Fourteen magnets in a drone motor's bell need a ring behind them that closes their magnetic circuit and holds them at speed.

The datum is the step inside the aluminium bell against which the ring stops. Below it the bell's bore is 27.8 mm and its skirt 7.8 mm long. The magnets are bonded inside the ring. Each weighs 0.22 g, spans 20 degrees, is 7 mm high and 0.98 mm thick, and reaches 0.7 mm above the step. Their inner faces must lie on an 11.7 mm radius, with 0.02 mm of glue behind them. Below the magnets, 0.9 mm of height is needed for balancing putty.

The field in the air gap is 1.1 T. The bell may reach 48,000 rpm unloaded on a full battery, and the torque peaks at 0.22 N m. The motor is open to damp air. Runout goes straight into a 0.2 mm gap. 8,000 a year.

The ring must carry flux, so it is steel; plain S235 does, zinc plated against damp.

The magnets set the bore at 25.4 mm. Outside it is 27.85 mm, a 0.05 mm press in the bell, so that it centres itself. That leaves a wall of 1.2 mm. Half a magnet's flux turns through it: 1.1 T x 2.03 x 7 mm over 1.225 x 7.4 mm gives 1.7 T, below saturation.

At 48,000 rpm each magnet pushes outward with 68 N. Fourteen of them put 17 MPa in the ring, and its own mass adds 35 MPa, which mild steel carries easily.

The height is 7.4 mm: 6.3 mm behind the magnets and 1.1 mm below them for the putty. It ends 0.4 mm inside the skirt.

I turn and bore it in one chucking from thick tube, because an uneven wall would unbalance the bell. A 0.3 mm chamfer leads it into the press fit.

The part in FreeCAD (millimetres):

```python
"""Flux ring. z = 0 is its lower end; the chamfered end, at z = 7.4, stops against the step in the bell."""

import FreeCAD as App
import Part
from FreeCAD import Vector

BELL_BORE = 27.8
RING_D, RING_BORE, RING_H, RING_CHAMFER = BELL_BORE + 0.05, 25.4, 7.4, 0.3  # pressed in, so that it runs true; its 1.2 wall carries the magnets' flux unsaturated

body = Part.makeCylinder(RING_D / 2, RING_H - RING_CHAMFER)
chamfered_end = Part.makeCone(RING_D / 2, RING_D / 2 - RING_CHAMFER, RING_CHAMFER, Vector(0, 0, RING_H - RING_CHAMFER))
bore = Part.makeCylinder(RING_BORE / 2, RING_H)

result = body.fuse(chamfered_end).cut(bore).removeSplitter()
Part.show(result)
```
